Requirements for the cap of a spraying drone's 6 L chemical tank, opened and shut with gloves many times a day:
- Neck: 85 mm outside, with two turns of a right-handed ridge of 4 mm pitch, 1.8 mm high and 3 mm wide at its root, with 30 degree flanks. The ridge starts 11.5 mm below the rim.
- Seal: a foam washer 90.5 x 78 x 2.5 mm, squeezed to 1.6 mm on the rim; it stays in the cap.
- Air must enter as the tank empties at 3 L/min, and no liquid may leave. A rubber valve for a 4 mm hole in a 2.5 mm wall is available.
- Room: the tank's handle stands 61 mm from the neck's axis. The neck is free for 30 mm below its rim.
- Pesticide, fertiliser, sun.
- The maker's moulds can't unscrew a thread.
- 2,000 caps a year.

Polypropylene resists the chemicals and moulds well. Plain grades turn brittle in the sun, so the cap needs a black one, stabilised against UV with carbon black. Since the mould can't release a full thread, the cap is moulded on a plain core and the thread is chased on a lathe. The tool needs somewhere to stop, so a relief of 89.9 mm bore lies behind the last turn, and a 30 degree chamfer there lets the thread run out without a feather edge. The washer is 0.6 mm larger than this relief and so holds itself in the cap.

The thread has 0.45 mm of radial play, for a blown neck and for dirt. At 97 mm outside, the cap keeps 1.7 mm of wall between relief and grip flutes, and leaves 12 mm to the handle for fingers. Twelve shallow flutes suit a glove. The cap is 21 mm high overall, and its skirt covers the whole ridge.

The top is 2.5 mm thick, as the valve asks, with its 4 mm hole in the middle.

The model, in CadQuery:

```python
"""Filler cap."""

import math
import cadquery as cq

DRAFT = 0.75
NECK_FORM = (1.8, 3, 0.45)
FLANK_PLAY, LEAD_IN, RELIEF_PITCHES, RELIEF_PLAY = 0.03, 0.3, 1.6, 0.4
VENT_HOLE = 4
NECK_D = 85
NECK_PITCH = 4
CAP_D, CAP_HIGH, CAP_TOP, CAP_FLUTES, CAP_SEAL = 97, 21, 2.5, 12, 1.6


def tan(angle):
    return math.tan(math.radians(angle))


def post(at, d, start, end, draft=DRAFT):
    """A round boss or core pin of diameter d at z = end, wider toward z = start by the draft."""
    base, way, high = cq.Vector(*at, start), cq.Vector(0, 0, end - start), abs(end - start)
    if draft:
        return cq.Solid.makeCone(d / 2 + high * tan(draft), d / 2, high, base, way)
    return cq.Solid.makeCylinder(d / 2, high, base, way)


def turned(profile):
    """A round body from its half section: (radius, height) about Z."""
    return cq.Workplane("XZ").polyline(profile).close().revolve(360, (0, 0), (0, 1))


def thread_ridge(d, pitch, form, start, turns, nut=False):
    """The turns of a right-handed ridge about Z on a bolt of root diameter d, or of the ridge in its nut, which bears on it from below."""
    high, wide, play = form
    way, root = (-1, nut_bore(d, form) / 2) if nut else (1, d / 2)
    start -= nut * (wide - (high + play) * tan(30) + FLANK_PLAY)
    section = [(root + way * up, start + s * (wide / 2 - up * tan(30))) for up, s in ((-0.3, -1), (high, -1), (high, 1), (-0.3, 1))]
    helix = cq.Wire.makeHelix(pitch, pitch / 2, root, center=cq.Vector(0, 0, start))
    ridge = cq.Workplane("XZ").polyline(section).close().sweep(helix, isFrenet=True).val()
    return cq.Workplane().newObject(
        [ridge.moved(cq.Location(cq.Vector(0, 0, k * pitch / 2), cq.Vector(0, 0, 1), 180 * k + 20)) for k in range(round(2 * turns))]
    )


def nut_bore(d, form):
    return d + 2 * (form[0] + form[2])


NECK_THREAD = -11.5
CAP_RELIEF_END, CAP_RUN_OUT = CAP_SEAL - 0.3, 30
CAP_MOUTH = CAP_SEAL + CAP_TOP - CAP_HIGH


def filler_cap_moulding():
    """Origin on the neck's rim."""
    top = CAP_SEAL + CAP_TOP
    cap = turned([(0, top - CAP_HIGH), (CAP_D / 2, top - CAP_HIGH), (CAP_D / 2 - 0.4, top - 1.5), (CAP_D / 2 - 2, top), (0, top)])
    flute = post((CAP_D / 2 + 15.4, 0), 34, top + 1, top - CAP_HIGH - 1)
    flutes = [flute.rotate(cq.Vector(0, 0, 0), cq.Vector(0, 0, 1), 360 * (k + 0.5) / CAP_FLUTES) for k in range(CAP_FLUTES)]
    cap = cap.cut(cq.Workplane().newObject(flutes))
    cap = cap.cut(post((0, 0), NECK_D + 0.3, -CAP_HIGH, CAP_SEAL))

    # Three sunk fields round the vent
    face = cq.Workplane("XY", origin=(0, 0, top))
    fields = face.circle(CAP_D / 2 - 7).circle(17).extrude(-0.7)
    narrow = 11 - 32 * tan(10)
    rib = (
        cq.Workplane("XY", origin=(0, 0, top + 1))
        .polyline([(12, -narrow), (44, -11), (44, 11), (12, narrow)])
        .close()
        .extrude(-3)
    )
    for k in range(3):
        fields = fields.cut(rib.rotate((0, 0, 0), (0, 0, 1), 120 * k))
    ring = cq.Workplane("XY", origin=(0, 0, top)).circle(10).circle(8.5).extrude(-0.7)
    vent = cq.Workplane("XY", origin=(0, 0, top + 1)).circle(VENT_HOLE / 2).extrude(-CAP_HIGH)
    return cap.cut(fields).cut(ring).cut(vent)


moulding = filler_cap_moulding()
d = NECK_D
pitch = NECK_PITCH
form = NECK_FORM
bolt_start = NECK_THREAD
mouth = CAP_MOUTH
end = CAP_RELIEF_END
run_out = CAP_RUN_OUT

relief, minor, lead = end - RELIEF_PITCHES * pitch, d / 2 + form[2], form[0] + LEAD_IN
start = bolt_start - pitch * math.ceil((bolt_start - mouth) / pitch)
nut = moulding.cut(post((0, 0), nut_bore(d, form), mouth - 1, relief + 1, 0))
nut = nut.union(thread_ridge(d, pitch, form, start, math.ceil(2 * (relief + 3 - start) / pitch) / 2, nut=True))
lead_in = turned([(0, mouth - 10), (d, mouth - 10), (d, mouth), (minor + lead, mouth), (minor - 0.3, mouth + lead + 0.3), (0, relief)])
floor, inside = (nut_bore(d, form) + RELIEF_PLAY) / 2, minor - 1
groove = turned([(inside, relief - (floor - inside) * tan(run_out)), (floor, relief), (floor, end), (inside, end)])

result = nut.cut(lead_in).cut(groove)
```
